- One a year. It forms the left side of a triangular roll bar above a seated pilot.
- Datum: x from the rail's front end, z from its centre line.
- Front post: touches the inner side, 25 mm from the centre line; horizontal M10 at x = 25, z = 0.
- Cross bar: lies on top at 45 degrees, at z = +25; vertical M10 at x = 50.
- Lanyard eye for the pilot's harness: hangs below on a vertical M10 at x = 730.
- Rear post: touches the inner side; horizontal M10 at x = 775, z = -8. Its far face is at x = 800.
- Load: 2.5 kN downward anywhere along the rail when the craft lies upside down.
- Dry outdoor use.

Worst is a hit midway between the posts, which are 750 mm apart: 2.5 kN × 0.75/4 = 469 N m. A 50 x 50 x 2 mm tube has 5,900 mm³ there, where nothing is drilled, so it sees 79 MPa. 6061-T6 yields at about 240 MPa.

I saw the tube to 800 mm, level with the rear post's far face, and drill it in a jig. All four holes are 15 mm for bonded crush sleeves, because every bolt clamps across the hollow section. The front two run in different directions only 25 mm apart, which leaves about 10 mm between their sleeves.

The cross bar's bolt is close to the front post, so its load goes into the post with little bending. The same holds for the lanyard at the rear. Powder coat finishes it.

The model, in build123d:

```python
"""Left roll rail. x = 0 lies 350 mm behind its front end, z = 0 on its centre line."""

from math import sqrt
from build123d import *

TUBE = 50
TUBE_WALL = 2
REACH = 1200  # middle to beam tip
BEAM_AT = 475  # middle to a beam's centre line
POST_AT = BEAM_AT - TUBE
TIP_AT = REACH - TUBE / 2
HALF_WIDTH = BEAM_AT + TUBE / 2
HALF_CELL = BEAM_AT - TUBE / 2
ROLL_POST_AT = -325  # along the two rear beams
CROSS_BAR_AT = -300  # along the roll rails
CROSS_BAR_LENGTH = 1170
EYE_AT = 380  # lanyard eye, along the left roll rail
STAGGER = 8  # bolts that cross in a post pass this far above and below the rail's middle
FRAME_HOLE = 10.5
M8_HOLE = 8.4
SLEEVE_HOLE = 15
GROMMET_AT = 360
GROMMET_D = 16
FOOT_H = 30
FLOOR_T = 2
FLOOR_Z = FOOT_H + FLOOR_T
RAIL_Z = FLOOR_Z + TUBE / 2
LOWER_Z = RAIL_Z + 445
UPPER_Z = LOWER_Z + TUBE
ROLL_Z = RAIL_Z + 1010
FLOOR_BOLTS = (-375, 0, 375)  # along each floor rail
SEAT_TUBE, SEAT_TUBE_WALL, SEAT_RAIL_LENGTH = 40, 2, 1140
SEAT_RAIL_AT = 300  # where a seat rail crosses a floor rail
SEAT_RAIL_X = (BEAM_AT - SEAT_RAIL_AT) / sqrt(2)
SEAT_RAIL_Y = (BEAM_AT + SEAT_RAIL_AT) / sqrt(2)
SEAT_BOLTS, FOOTWELL_BOLT = (-40, 110), -300  # each goes on through a spacer and carries the floor
BELT_BAR_Y, BELT_BAR_LENGTH, BELT_X = 245, 470, 215
PANEL_AT = 200
PANEL_SCREW_X = 96
PANEL_SCREW_Z = 40
PANEL_PILOT = 3.8
FAN_Y, FAN_PITCH_Y, ROWS = -378, 174, 5
ROW_Y = [FAN_Y + j * FAN_PITCH_Y for j in range(ROWS)]
LANE_Y = [y + FAN_PITCH_Y / 2 for y in ROW_Y]  # between the rows: controllers, boards, edge blocks
BLOCK_AT = [775 + k * 107 for k in range(4)]
EDGE_BLOCK_Y = LANE_Y[:-1]
EDGE_ACCESS = 13  # an edge block's lower screw goes in through this hole, and clamps the end beam's upper wall alone
BEAM_PILOT = 12.2
M6_HOLE = 6.6
TRAY_BOLTS = (290, 480)
UP = (Align.CENTER, Align.CENTER, Align.MIN)


def upright(xs, d=SLEEVE_HOLE, walls="both"):
    """Holes drilled up through a lying tube: x, offset from the middle, axis, diameter, and the walls pierced (both, near or far)."""
    return [(x, 0, "Z", d, walls) for x in xs]


def level(xs, offset=0, d=SLEEVE_HOLE, walls="both"):
    return [(x, offset, "Y", d, walls) for x in xs]


def both(*xs):
    return [side * x for x in xs for side in (-1, 1)]


def post_holes(z_a, z_b):
    """A post's x is the height: its own Z holes take the bolts along a, its Y holes those along b, the two level directions in which the beams run."""
    return upright(z_a) + level(z_b)


BEAM_HOLES = (upright(both(BEAM_AT)) + upright(both(TIP_AT), FRAME_HOLE, "near") + level(both(POST_AT))
              + upright(both(*BLOCK_AT), M8_HOLE, "near") + upright(both(*BLOCK_AT), BEAM_PILOT, "far"))
PANEL_PILOTS = level([x - PANEL_AT for x in both(PANEL_SCREW_X)], PANEL_SCREW_Z - TUBE / 2, PANEL_PILOT, "far")  # in both front beams, for either hand
ROLL_RAIL_HOLES = level([ROLL_POST_AT]) + upright([CROSS_BAR_AT])
CROSS_BAR_X = (BEAM_AT - CROSS_BAR_AT) / sqrt(2)
ROLL_TOP = ROLL_Z + TUBE / 2
TUBES = {
    "front beam": (TUBE, TUBE_WALL, -REACH, REACH, BEAM_HOLES + PANEL_PILOTS),
    "rear beam": (TUBE, TUBE_WALL, -REACH, REACH, BEAM_HOLES + level([ROLL_POST_AT]) + upright([GROMMET_AT], GROMMET_D, "near")),
    "end beam": (TUBE, TUBE_WALL, -HALF_WIDTH, HALF_WIDTH, upright(both(BEAM_AT)) + upright(EDGE_BLOCK_Y, EDGE_ACCESS, "near") + upright(EDGE_BLOCK_Y, M6_HOLE, "far")),
    "floor rail": (TUBE, TUBE_WALL, -HALF_CELL, HALF_CELL, level(both(POST_AT), STAGGER) + upright([*FLOOR_BOLTS, SEAT_RAIL_AT])),
    "short post": (TUBE, TUBE_WALL, FLOOR_Z, UPPER_Z + TUBE / 2, post_holes([RAIL_Z + STAGGER, UPPER_Z], [RAIL_Z - STAGGER, LOWER_Z])),
    "rear post": (TUBE, TUBE_WALL, FLOOR_Z, ROLL_TOP, post_holes([RAIL_Z + STAGGER, UPPER_Z, ROLL_Z + STAGGER], [RAIL_Z - STAGGER, LOWER_Z, ROLL_Z - STAGGER])),
    "left roll post": (TUBE, TUBE_WALL, LOWER_Z - TUBE / 2, ROLL_TOP, post_holes([], [LOWER_Z, ROLL_Z])),
    "right roll post": (TUBE, TUBE_WALL, UPPER_Z - TUBE / 2, ROLL_TOP, post_holes([UPPER_Z, ROLL_Z], [])),
    "left roll rail": (TUBE, TUBE_WALL, ROLL_POST_AT - TUBE / 2, HALF_CELL, ROLL_RAIL_HOLES + level([POST_AT], -STAGGER) + upright([EYE_AT])),
    "right roll rail": (TUBE, TUBE_WALL, ROLL_POST_AT - TUBE / 2, HALF_CELL, ROLL_RAIL_HOLES + level([POST_AT], STAGGER)),
    "cross bar": (TUBE, TUBE_WALL, -CROSS_BAR_LENGTH / 2, CROSS_BAR_LENGTH / 2, upright(both(CROSS_BAR_X))),
    "belt bar": (TUBE, TUBE_WALL, -BELT_BAR_LENGTH / 2, BELT_BAR_LENGTH / 2, upright(both(SEAT_RAIL_X, BELT_X))),
    "seat rail": (SEAT_TUBE, SEAT_TUBE_WALL, -SEAT_RAIL_LENGTH / 2, SEAT_RAIL_LENGTH / 2, upright([*both(SEAT_RAIL_Y), FOOTWELL_BOLT, *SEAT_BOLTS, BELT_BAR_Y, *TRAY_BOLTS])),
}


def drill_face(side, x, offset, axis, walls):
    """Where a tube's hole starts, with z into the tube."""
    way = -1 if walls == "far" else 1
    return Plane((x, offset, -way * side / 2), z_dir=(0, 0, way)) if axis == "Z" else Plane((x, -way * side / 2, offset), z_dir=(0, way, 0))


name = "left roll rail"

side, wall, start, end, holes = TUBES[name]
with BuildPart() as part:
    with BuildSketch(Plane.YZ.offset(start)):
        Rectangle(side, side)
        Rectangle(side - 2 * wall, side - 2 * wall, mode=Mode.SUBTRACT)
    extrude(amount=end - start)
    for x, offset, axis, d, walls in holes:
        with Locations(drill_face(side, x, offset, axis, walls)):
            Cylinder(d / 2, side if walls == "both" else side / 2, align=UP, mode=Mode.SUBTRACT)

result = part.part
```
